A pipetting head is a stack of plates between two side plates. Each side plate also reaches back through a slot in the machine's column to the lift. This brief is for the left one.

Datum: the pump's axis and the head's underside; y runs to the back.

- Held plates: 12 mm thick, y ±45, undersides at heights 35 and 141 mm; their ends lie 62 mm from the axis.
- Lift plate: y 100 to 112, heights 84 to 206 mm, its end also 62 mm from the axis. The head must sit square on it.
- Column slot: 14 mm wide, its middle 65 mm from the axis, y 76 to 84. Over the whole travel, only heights 88 to 195 mm stay within its straight part.
- A fixed collar, 71 mm from the axis, surrounds the head as it moves. Over the whole travel it passes only heights up to 108 mm. Its back has a notch 9 mm wide in line with the column slot; there it passes only heights up to 91 mm.
- A threaded M5 sensor looks at a guide rod at y 0, height 184 mm; a cable clip sits at y 24, height 165 mm.
- Load: 500 N up at the axis.
- 200 a year.

One flat plate does both jobs, side wall and arm, so there is no joint between head and arm to slip or tilt. It is milled from 6 mm 6061-T6 and anodised.

The arm spans heights 94 to 194 mm, which keeps it in the slot's straight part and 3 mm above the floor of the collar's notch. At its screws the moment is 500 x 106 = 53 N·m. With screw and dowel holes taken off, the section has 381,000 mm⁴, so the stress is 53,000 x 50 / 381,000 = 7 MPa. The depth of 100 mm is there for stiffness. An 8 mm radius eases the corner under the arm.

Four M6 screws and two 5 mm dowels, 77 mm apart, fix the arm to the lift plate. The dowels set the angle; the screws alone have play in their holes.

The M5 screws into the held plates are countersunk. The collar is only 3 mm away, and a 5 mm cap head on the lower pair would strike it. The upper pair, at height 147 mm, never reaches it.

The upper front corner is cut off by 30 mm.

The part in build123d (millimetres):

```python
"""Left cheek. A side of the head; its arm reaches through the column plate to the lift plate.

Drawn about the middle of its thickness, 65 left of the pump's axis; y and z are the brief's.
The tables of screws and sensors count heights from the bench, 220 below the head's underside.
"""

import itertools
import math
from collections import namedtuple
from build123d import *

UP, DOWN, FRONT, BACK, RIGHT, LEFT = (0, 0, 1), (0, 0, -1), (0, -1, 0), (0, 1, 0), (1, 0, 0), (-1, 0, 0)
STANDING, HANGING = (Align.CENTER, Align.CENTER, Align.MIN), (Align.CENTER, Align.CENTER, Align.MAX)


def pair(half, about=0):
    return [about - half, about + half]


def row(pitch, count, about=0):
    return [about + pitch * (k - (count - 1) / 2) for k in range(count)]


def about_each(half, middles):
    return [v for middle in middles for v in pair(half, middle)]


def grid(*axes):
    return list(itertools.product(*axes))


def nearest(shape, point):
    return shape.vertices().sort_by_distance(point)[0]


def facing(at, way):
    """A place whose z axis points that way."""
    return Plane(at, x_dir=BACK if way[0] else RIGHT, z_dir=way).location


FOOT_H = 4
PLINTH_T = 15
FLOOR = FOOT_H + PLINTH_T
BODY_W, BODY_BACK = 252, 160
FACE_Y = 76
COLUMN_T = 8
COLUMN_BACK = FACE_Y + COLUMN_T
SHEET = 1.5
PLATE = 12
COVER_PLAY = 0.3
RIB_D, BRIDGE_D, RIB_X = 66, 72, BODY_W / 2 - SHEET - COVER_PLAY - PLATE / 2  # ribs, bridge and tie
RIB_Y = COLUMN_BACK + RIB_D / 2  # the ribs end short of the rear cover's bends, so that its flanges can spring
SPAN = 2 * RIB_X - PLATE
DOWEL_D = 5  # dowels square the head to the deck
DOWEL_TIGHT, DOWEL_FREE = pair(0.02, DOWEL_D)
Guide = namedtuple("Guide", "width height length pitch holes screw car_w car_l top gap across along thread")
LIFT_GUIDE = Guide(15, 10, 222, 40, 6, 3, 32, 42, 16, 4, 25, 20, 4)
CROSS_GUIDE = Guide(12, 8, 95, 25, 4, 3, 27, 45, 13, 3, 20, 20, 3.5)
DECK_GUIDE = Guide(24, 8.5, 694, 40, 17, 4, 40, 46, 14, 3.4, 28, 15, 3.6)
RAIL_SINK = 4.5
Motor = namedtuple("Motor", "size length pilot pilot_h holes shaft reach")
LIFT_MOTOR, PUMP_MOTOR = Motor(56.4, 110, 38.1, 1.6, 47.14, 10, 315), Motor(56.4, 90, 38.1, 1.6, 47.14, 10, 65)
DECK_MOTOR, CROSS_MOTOR = Motor(42.3, 40, 22, 2, 31, 5, 24), Motor(42.3, 34, 22, 2, 31, 8, 40)
MOTOR_EAR = 5
Nut = namedtuple("Nut", "bore body length flange thick holes screw")
NUT_10, NUT_8, BALL_NUT = Nut(10, 14, 20, 30, 5, 15.6, 4), Nut(8, 10.2, 15, 22, 3.5, 11.3, 3), Nut(10, 18, 28, 36, 5, 19.8, 4)
SENSOR_D, SENSOR_L, SENSOR_GAP = 5, 35, 0.5  # the gap is set by the thread and kept by a lock nut
DECK_AT = Vector(0, 0, 84)
DECK_TRAVEL = 280
DECK_CARS = pair(44)
CHANNEL_DEPTH = 9
SHOULDER_H = 2
BUMPER_D, BUMPER_H, BUMPER_Y = 8, 6, 16
BUMPER_X = DECK_CARS[1] + DECK_TRAVEL + (DECK_GUIDE.car_l + BUMPER_D) / 2
DECK_RAIL_Z = DECK_AT.Z + CHANNEL_DEPTH
MODULE = 1
TEETH = 18
PINION_Y = 25
RACK_W = 12
RACK_H = 8
RACK_AT = Vector(0, PINION_Y + MODULE * TEETH / 2, DECK_RAIL_Z - RACK_H)
CHANNEL_BACK = RACK_AT.Y - MODULE + RACK_W
DECK_SENSOR = (0, -19)
CAR_SEAT_DEPTH = 1
SADDLE_TOP = DECK_RAIL_Z - DECK_GUIDE.top + CAR_SEAT_DEPTH
SADDLE_AT = Vector(0, -6, SADDLE_TOP - PLATE)
RISER_X, RISER_W, RISER_L, RISER_TOP = 80, 20, 96, SADDLE_AT.Z - CROSS_GUIDE.top
CROSS_T = 8
CROSS_AT = Vector(0, -(RISER_L + CROSS_T) / 2, FLOOR + 1)
CROSS_MOTOR_AT = Vector(-46, CROSS_AT.Y - CROSS_T / 2, 42)
LUG_W, LUG_AT = 30, Vector(CROSS_MOTOR_AT.X, -28, 29)
CROSS_NUT_AT = Vector(LUG_AT.X, LUG_AT.Y - PLATE / 2, CROSS_MOTOR_AT.Z)
DRIP_T = 2
DRIP_FALL = 1
LIFT_DOWN = 62
LIFT_UP = 40
LIFT_RAIL_X, LIFT_RAIL_Z, LIFT_H = 40, 354, 122
LIFT_AT = Vector(0, COLUMN_BACK + LIFT_GUIDE.top + PLATE / 2, 304)
LIFT_CARS = pair(38.5, LIFT_AT.Z + LIFT_H / 2)
BRIDGE_AT = Vector(0, COLUMN_BACK + BRIDGE_D / 2, LIFT_AT.Z - LIFT_DOWN - PLATE)
TIE_D = 34
DUCTS = {"hood": -88, "low volts": -56, "mains": 56}
TIE_AT = Vector(0, COLUMN_BACK + TIE_D / 2, LIFT_AT.Z + LIFT_H + LIFT_UP)
NUT_BLOCK_D = 32
NUT_BLOCK_H = 30
NUT_BLOCK_AT = Vector(0, LIFT_AT.Y + (PLATE + NUT_BLOCK_D) / 2, LIFT_CARS[0] - NUT_BLOCK_H / 2)
CELL_H = 20
CELL_AT = NUT_BLOCK_AT + (0, 0, NUT_BLOCK_H)
LIFT_NUT_AT = CELL_AT + (0, 0, CELL_H)
LIFT_MOTOR_AT = Vector(0, NUT_BLOCK_AT.Y, BRIDGE_AT.Z)
HEAD_W = 124
HEAD_D = 90
BLOCK_H = 35
CHEEK_T = 6
HEAD_SHEET = 4
BLOCK_AT = Vector(0, 0, 220)
ARM_H, ARM_R, ARM_END, CHEEK_H, CHEEK_BEVEL = 94, 8, LIFT_AT.Y + PLATE / 2, 194, 30
CHEEK_OUTLINE = [(-HEAD_D / 2, 0, 0), (HEAD_D / 2, 0, 0), (HEAD_D / 2, ARM_H, ARM_R), (ARM_END, ARM_H, 0), (ARM_END, CHEEK_H, 0),
                 (CHEEK_BEVEL - HEAD_D / 2, CHEEK_H, 0), (-HEAD_D / 2, CHEEK_H - CHEEK_BEVEL, 0)]  # y, z, radius
DRAW, BLOW_OUT, EJECT = 18, 2, 6
SEAL_AT = BLOCK_AT + (0, 0, BLOCK_H)
DRIVE_T = 8
YOKE_T = 18
YOKE_SINK = 12
DRIVE_AT = SEAL_AT + (0, 0, PLATE + BLOW_OUT + EJECT)
YOKE_AT = DRIVE_AT + (0, 0, DRIVE_T)
POST_H = 14
POST_AT = YOKE_AT + (0, 0, YOKE_T)
PUMP_NUT_AT = POST_AT + (0, 0, POST_H)
TOP_AT = PUMP_NUT_AT + (0, 0, BALL_NUT.length + DRAW)
PUMP_MOTOR_AT = TOP_AT + (0, 0, PLATE)
RODS = pair(45)
ROD_D = 10
ROD_L = 100
ROD_Z = POST_AT.Z - YOKE_SINK
BUSH_FLANGE = (25, 40, 6)
BUSH_HOLES = 29
WALL = 3
LEAN = 14.5
HOOD_FACE = Plane((0, -111, 322), x_dir=RIGHT, z_dir=(0, -math.cos(math.radians(LEAN)), math.sin(math.radians(LEAN))))
SILL_X = 102
TRIM_Z = 246
LIGHT_Y = 29
BOARD_T, STANDOFF_H = 1.6, 8
CONTROLLER_HOLES = grid(row(75, 3), pair(35))
CONTROLLER = Plane((-70, COLUMN_BACK + STANDOFF_H, 142), x_dir=UP, z_dir=BACK)
LIGHT_BOARD_HOLES = grid(pair(62), [0])
LIGHT_BOARD = HOOD_FACE.shift_origin(HOOD_FACE.from_local_coords((0, LIGHT_Y, 0))).offset(5)
SUPPLY_EAR = (10, 3)
SUPPLY_AT = Plane((SPAN / 2, RIB_Y, 365), x_dir=DOWN, z_dir=LEFT)  # on the right rib, high above all liquid
INLET_AT = Vector(70, BODY_BACK, 100)
INLET_FLANGE = (50, 58, 3)
EARTH_Y, EARTH_ZS, TAG_T = 120, row(16, 4, 170), 0.8  # a screw each for the leads of inlet, supply, rear cover and column plate
COLUMN_EARTH_AT = Vector(100, COLUMN_BACK, 60)
CLIP_FOOT = 1.5
CLIP_REACH = 9
SENSORS = {"deck": (Vector(*DECK_SENSOR, DECK_RAIL_Z - SHOULDER_H - SENSOR_GAP), DOWN, SADDLE_AT.Z),
           "cross": (Vector(LUG_AT.X - LUG_W / 2 - SENSOR_GAP, -37, 37), LEFT, -RISER_X - RISER_W / 2),
           "lift": (Vector(0, LIFT_AT.Y - PLATE / 2 - SENSOR_GAP, TIE_AT.Z - 6), FRONT, FACE_Y),
           "pump": (Vector(RODS[0] - ROD_D / 2 - SENSOR_GAP, 0, ROD_Z + ROD_L + DRAW - 3), LEFT, -HEAD_W / 2 - CHEEK_T)}  # nose, way to the tail, seat of the lock nut
PITCH = {3: 0.5, 4: 0.7, 5: 0.8, 6: 1}
CLEARANCE = {2.9: 3.4, 3: 3.4, 3.5: 4, 4: 4.5, 5: 5.5, 6: 6.6}
COUNTERBORE = {2.9: 6.5, 3: 6.5, 3.5: 8, 4: 8, 5: 10, 6: 11}
CAP, BUTTON, SUNK, TAPPING, DOWEL = "ISO4762", "ISO7380", "ISO10642", "TAPPING", "ISO2338"
HEADS = {CAP: {3: (5.5, 3), 4: (7, 4), 5: (8.5, 5), 6: (10, 6)}, BUTTON: {3: (5.7, 1.65)},
         SUNK: {3: (6.72, 1.86), 4: (8.96, 2.48), 5: (11.2, 3.1)}, TAPPING: {2.9: (5.5, 2.4), 3.5: (6.6, 2.9)}}
DRILL_POINT = 0.3
Screws = namedtuple("Screws", "kind d length places")


def screws(kind, d, length, way, xs, ys, zs):
    """A pattern of screws whose heads look that way; with no way, outward to each side."""
    return Screws(kind, d, length, [facing(p, way or (RIGHT if p[0] > 0 else LEFT)) for p in grid(xs, ys, zs)])


def on_plane(kind, d, length, plane, spots):
    return Screws(kind, d, length, [plane.location * Pos(spot) for spot in spots])


def rail_holes(guide, about=0):
    return row(guide.pitch, guide.holes, about)


RIB_SIDES, CHEEK_SIDES = pair(RIB_X + PLATE / 2), pair(HEAD_W / 2 + CHEEK_T)
SCREWS = {
    "Rib screw": screws(CAP, 6, 20, DOWN, pair(RIB_X), pair(21, RIB_Y + 2), [FOOT_H + 7]),
    "Column screw": screws(SUNK, 5, 20, FRONT, pair(RIB_X), [FACE_Y], [48, 68, 290, 370, 450]),
    "Bridge screw": screws(SUNK, 5, 25, None, RIB_SIDES, row(24, 3, RIB_Y), [BRIDGE_AT.Z + PLATE / 2]),
    "Tie screw": screws(SUNK, 5, 25, None, RIB_SIDES, pair(10, TIE_AT.Y), [TIE_AT.Z + PLATE / 2]),
    "Lift rail screw": screws(CAP, 3, 12, BACK, pair(LIFT_RAIL_X), [COLUMN_BACK + LIFT_GUIDE.height - RAIL_SINK], rail_holes(LIFT_GUIDE, LIFT_RAIL_Z)),
    "Lift plate screw": screws(CAP, 3, 12, BACK, about_each(LIFT_GUIDE.across / 2, pair(LIFT_RAIL_X)), [LIFT_AT.Y + 2.5], about_each(LIFT_GUIDE.along / 2, LIFT_CARS)),
    "Nut block screw": screws(CAP, 6, 40, BACK, pair(18), [NUT_BLOCK_AT.Y + NUT_BLOCK_D / 2 - 3], pair(7.5, LIFT_CARS[0])),
    "Load cell screw": screws(CAP, 4, 35, DOWN, pair(NUT_10.holes / 2), pair(NUT_10.holes / 2, CELL_AT.Y), [NUT_BLOCK_AT.Z]),
    "Lift nut screw": screws(CAP, 4, 12, UP, pair(NUT_10.holes / 2), pair(NUT_10.holes / 2, LIFT_NUT_AT.Y), [LIFT_NUT_AT.Z + NUT_10.thick]),
    "Lift motor screw": screws(CAP, 4, 14, DOWN, pair(LIFT_MOTOR.holes / 2), pair(LIFT_MOTOR.holes / 2, LIFT_MOTOR_AT.Y), [LIFT_MOTOR_AT.Z - MOTOR_EAR]),
    "Arm screw": screws(CAP, 6, 20, None, CHEEK_SIDES, [LIFT_AT.Y], row(12, 4, sum(LIFT_CARS) / 2)),
    "Cheek screw": screws(SUNK, 5, 16, None, CHEEK_SIDES, pair(38), [SEAL_AT.Z + PLATE / 2, TOP_AT.Z + PLATE / 2]),
    "Block screw": screws(SUNK, 4, 20, UP, row(36, 3), pair(40), [SEAL_AT.Z + PLATE]),
    "Yoke screw": screws(SUNK, 4, 25, UP, row(36, 3), pair(39), [POST_AT.Z]),
    "Pump nut screw": screws(CAP, 4, 25, UP, pair(BALL_NUT.holes / 2), pair(BALL_NUT.holes / 2), [PUMP_NUT_AT.Z + BALL_NUT.thick]),
    "Pump motor screw": screws(CAP, 4, 14, UP, pair(PUMP_MOTOR.holes / 2), pair(PUMP_MOTOR.holes / 2), [PUMP_MOTOR_AT.Z + MOTOR_EAR]),
    "Bush screw": screws(CAP, 4, 14, UP, RODS, pair(BUSH_HOLES / 2), [PUMP_MOTOR_AT.Z + BUSH_FLANGE[2]]),
    "Head front screw": screws(BUTTON, 3, 10, FRONT, pair(18), [-HEAD_D / 2 - HEAD_SHEET], [SEAL_AT.Z + PLATE / 2, TOP_AT.Z + PLATE / 2]),
    "Head back screw": screws(BUTTON, 3, 10, BACK, pair(18), [HEAD_D / 2 + HEAD_SHEET], [SEAL_AT.Z + PLATE / 2, TOP_AT.Z + PLATE / 2]),
    "Riser screw": screws(CAP, 5, 20, DOWN, pair(RISER_X), pair(24), [FOOT_H + 6]),
    "Cross plate screw": screws(CAP, 5, 16, FRONT, pair(RISER_X), [CROSS_MOTOR_AT.Y], pair(9, 37)),
    "Cross rail screw": screws(CAP, 3, 8, UP, pair(RISER_X), rail_holes(CROSS_GUIDE), [RISER_TOP + CROSS_GUIDE.height - RAIL_SINK]),
    "Cross motor screw": screws(CAP, 3, 12, BACK, pair(CROSS_MOTOR.holes / 2, CROSS_MOTOR_AT.X), [-RISER_L / 2], pair(CROSS_MOTOR.holes / 2, CROSS_MOTOR_AT.Z)),
    "Cross nut screw": screws(CAP, 3, 10, FRONT, pair(NUT_8.holes / 2, CROSS_NUT_AT.X), [CROSS_NUT_AT.Y - NUT_8.thick], pair(NUT_8.holes / 2, CROSS_NUT_AT.Z)),
    "Lug screw": screws(CAP, 4, 16, UP, pair(9, LUG_AT.X), [LUG_AT.Y], [SADDLE_TOP - 4.5]),
    "Saddle screw": screws(CAP, 3, 10, UP, about_each(CROSS_GUIDE.across / 2, pair(RISER_X)), pair(CROSS_GUIDE.along / 2), [SADDLE_TOP - 5]),
    "Deck motor screw": screws(CAP, 3, 12, UP, pair(DECK_MOTOR.holes / 2), pair(DECK_MOTOR.holes / 2, PINION_Y), [SADDLE_TOP - 3.5]),
    "Deck carriage screw": screws(CAP, 3, 10, DOWN, about_each(DECK_GUIDE.along / 2, DECK_CARS), pair(DECK_GUIDE.across / 2), [SADDLE_AT.Z + 4]),
    "Deck rail screw": screws(CAP, 4, 8, DOWN, rail_holes(DECK_GUIDE), [0], [DECK_RAIL_Z - DECK_GUIDE.height + RAIL_SINK]),
    "Rack screw": screws(CAP, 3, 8, DOWN, row(138, 5), [CHANNEL_BACK - 5], [RACK_AT.Z + 4]),
    "Bumper screw": screws(BUTTON, 3, 12, DOWN, pair(BUMPER_X), [BUMPER_Y], [DECK_RAIL_Z - BUMPER_H]),
    "Drip plate screw": screws(SUNK, 3, 10, UP, pair(86), pair(40), [SADDLE_TOP + DRIP_T + DRIP_FALL]),
    "Base cover screw": screws(CAP, 4, 16, DOWN, pair(112), [-78, 56], [FOOT_H + 6]),
    "Hood screw": screws(CAP, 4, 16, BACK, pair(SILL_X), [COLUMN_BACK], [270, 517]),
    "Trim screw": screws(TAPPING, 3.5, 19, DOWN, pair(SILL_X), [-44, 54], [TRIM_Z + 7]),
    "Rear cover screw": screws(BUTTON, 3, 8, None, pair(BODY_W / 2), [90], [29, 273]),
    "Cap screw": screws(BUTTON, 3, 8, None, pair(BODY_W / 2), [90], [517]),
    "Cradle screw": on_plane(TAPPING, 3.5, 13, Plane(HOOD_FACE.offset(-WALL).origin, RIGHT, -HOOD_FACE.z_dir), grid(pair(78), [-22, -52])),
    "Light board screw": on_plane(TAPPING, 2.9, 9.5, Plane(LIGHT_BOARD.origin, RIGHT, -LIGHT_BOARD.z_dir), LIGHT_BOARD_HOLES),
    "Controller screw": on_plane(CAP, 3, 6, CONTROLLER.offset(BOARD_T), CONTROLLER_HOLES),
    "Supply screw": on_plane(CAP, 3, 10, SUPPLY_AT.offset(SUPPLY_EAR[1]), grid(pair(92), pair(20))),
    "Inlet screw": screws(SUNK, 3, 10, BACK, pair(20, INLET_AT.X), [BODY_BACK + INLET_FLANGE[2]], [INLET_AT.Z]),
    "Earth screw": screws(CAP, 4, 10, LEFT, [SPAN / 2 - TAG_T], [EARTH_Y], EARTH_ZS),
    "Column earth screw": screws(CAP, 4, 8, BACK, [COLUMN_EARTH_AT.X], [COLUMN_BACK + TAG_T], [COLUMN_EARTH_AT.Z]),
    "Head clip screw": screws(BUTTON, 3, 6, LEFT, [CHEEK_SIDES[0] - CLIP_FOOT], [24], [385]),
    "Column clip screw": screws(BUTTON, 3, 6, FRONT, [CLIP_REACH + DUCTS["hood"]], [FACE_Y - CLIP_FOOT], [430]),
    # Dowels stand on their inner ends; the left lift rail and its carriages lie against theirs
    "Rib dowel": screws(DOWEL, DOWEL_D, 20, DOWN, pair(RIB_X), [RIB_Y + 2], [FLOOR + 8]),
    "Riser dowel": screws(DOWEL, DOWEL_D, 20, DOWN, pair(RISER_X), [0], [FLOOR + 8]),
    "Rail dowel": screws(DOWEL, DOWEL_D, 10, BACK, [(LIFT_GUIDE.width + DOWEL_D) / 2 - LIFT_RAIL_X], [FACE_Y], pair(80, LIFT_RAIL_Z)),
    "Carriage dowel": screws(DOWEL, DOWEL_D, 14, FRONT, [(LIFT_GUIDE.car_w + DOWEL_D) / 2 - LIFT_RAIL_X], [LIFT_AT.Y + 4], LIFT_CARS),
    "Arm dowel": screws(DOWEL, DOWEL_D, 20, None, pair(HEAD_W / 2 - 9), [LIFT_AT.Y], LIFT_CARS),
}


def seats(at, name):
    """The places of a pattern of screws, seen from a piece that stands at `at`."""
    origin = at.location if isinstance(at, Plane) else Pos(at)
    return Locations(*(origin.inverse() * place for place in SCREWS[name].places))


def sink(d, depth):
    Cylinder(d / 2, depth, align=HANGING, mode=Mode.SUBTRACT)


def clear(at, *names):
    """Clearance holes, with the counterbore or countersink that the heads need."""
    for name in names:
        kind, d, length, _ = SCREWS[name]
        with seats(at, name):
            sink(CLEARANCE[d], length)
            if kind == SUNK:
                head, high = HEADS[SUNK][d]
                Cone(d / 2, head / 2, high, align=HANGING, mode=Mode.SUBTRACT)
            else:
                Cylinder(COUNTERBORE[d] / 2, 8, align=STANDING, mode=Mode.SUBTRACT)


def tap(at, *names, through=False):
    """Tapped holes, 1.5 pitches deeper than the screws reach."""
    for name in names:
        _, d, length, _ = SCREWS[name]
        with seats(at, name):
            sink(d, length + (10 if through else 1.5 * PITCH[d]))


def ream(at, d, *names, through=True):
    """Dowel holes; blind ones go 1 past the pin, and end in the drill's point."""
    beyond = PLATE if through else 1
    for name in names:
        with seats(at, name), Locations((0, 0, -beyond)):
            Cylinder(d / 2, beyond + SCREWS[name].length + PLATE, align=STANDING, mode=Mode.SUBTRACT)
            Cone(0, d / 2, DRILL_POINT * d, align=HANGING, mode=Mode.SUBTRACT)


def sensor_hole(at, axis):
    nose, way, _ = SENSORS[axis]
    with Locations(facing(nose - at, way)):
        Cylinder(SENSOR_D / 2, 2 * SENSOR_L, mode=Mode.SUBTRACT)


def cheek_at(side):
    return Vector(side * (HEAD_W + CHEEK_T) / 2, 0, BLOCK_AT.Z)


side = -1

with BuildPart() as cheek:
    with BuildSketch(Plane.YZ) as outline:
        Polygon(*(corner[:2] for corner in CHEEK_OUTLINE), align=None)
        fillet(nearest(outline, (HEAD_D / 2, ARM_H)), ARM_R)
    extrude(amount=CHEEK_T / 2, both=True)
    clear(cheek_at(side), "Cheek screw", "Arm screw")
    ream(cheek_at(side), DOWEL_FREE, "Arm dowel")
    if side < 0:
        sensor_hole(cheek_at(side), "pump")
        tap(cheek_at(side), "Head clip screw", through=True)

result = cheek.part
```
